Beside an air damper in a generator housing, a gap between the damper's frame and the wall post must be shut, and the frame held. Take the post's inner face and the floor as datums. The frame's sheet flange, 3 mm thick, covers 90 to 190 mm from the post and stands 2,570 mm high on the floor; from 1,055 to 1,515 mm up a notch cuts it back to 140 mm from the post. It has screw holes for M6 at 110 mm from the post, 585 and 1,985 mm up. The wall is 2,597 mm high. A gust of 0.5 kN/m² on the shut damper presses this side with 1.6 kN toward the room. The damper must come off for service from its own side only. 80 a year are needed.

The gap is tall, narrow and flat, so a length of flat bar in S235 closes it: 150 × 5 mm, sawn to the wall's 2,597 mm and welded to the post by its edge.

With 150 mm of width it laps 60 mm behind the damper's flange, which seals the joint and gives the frame a seat against the gust. At the flange's notch 10 mm of lap are left, which still cover the joint. The 1.6 kN spread over the height is 0.62 N/mm. Acting 120 mm from the post, it bends the bar with 75 Nmm per mm, or 18 MPa. At the notch it acts 145 mm out and makes 90 Nmm per mm, or 22 MPa, which S235 bears easily.

Two M6 holes, 40 mm from the free edge and at the flange's heights, are tapped in the bar. Five millimetres give five turns, and no one has to hold a nut on the room's side when the damper is taken out.

The part in FreeCAD (millimetres):

```python
"""Damper closure. y runs from the free edge to the post's inner face at y = 150; z counts from the floor."""

import FreeCAD as App
import Part
from FreeCAD import Vector

WIDTH = 3000
HEIGHT = 3000
HALF = WIDTH / 2
BEAM_H = 300
FLOOR = BEAM_H
ROOF_T = 3
EAVE = HEIGHT - ROOF_T
RAIL = (100, 100, 5)
CEILING = EAVE - RAIL[1]
WALL_H = CEILING - FLOOR
MID_POST = (160, 80, 5)
DAMPER_SCREW_Y, DAMPER_SCREW_Z = 1310, (585, 1985)
CLOSURE_Y = (1270, HALF - MID_POST[1])
CLOSURE_T = 5
X = Vector(1, 0, 0)


def make_damper_closure():
    closure = Part.makeBox(CLOSURE_T, CLOSURE_Y[1] - CLOSURE_Y[0], WALL_H, Vector(-CLOSURE_T / 2, 0, 0))
    holes = [
        Part.makeCylinder(6 / 2, 3 * CLOSURE_T, Vector(-1.5 * CLOSURE_T, DAMPER_SCREW_Y - CLOSURE_Y[0], z), X)
        for z in DAMPER_SCREW_Z
    ]
    return closure.cut(holes)


result = make_damper_closure()
Part.show(result)
```
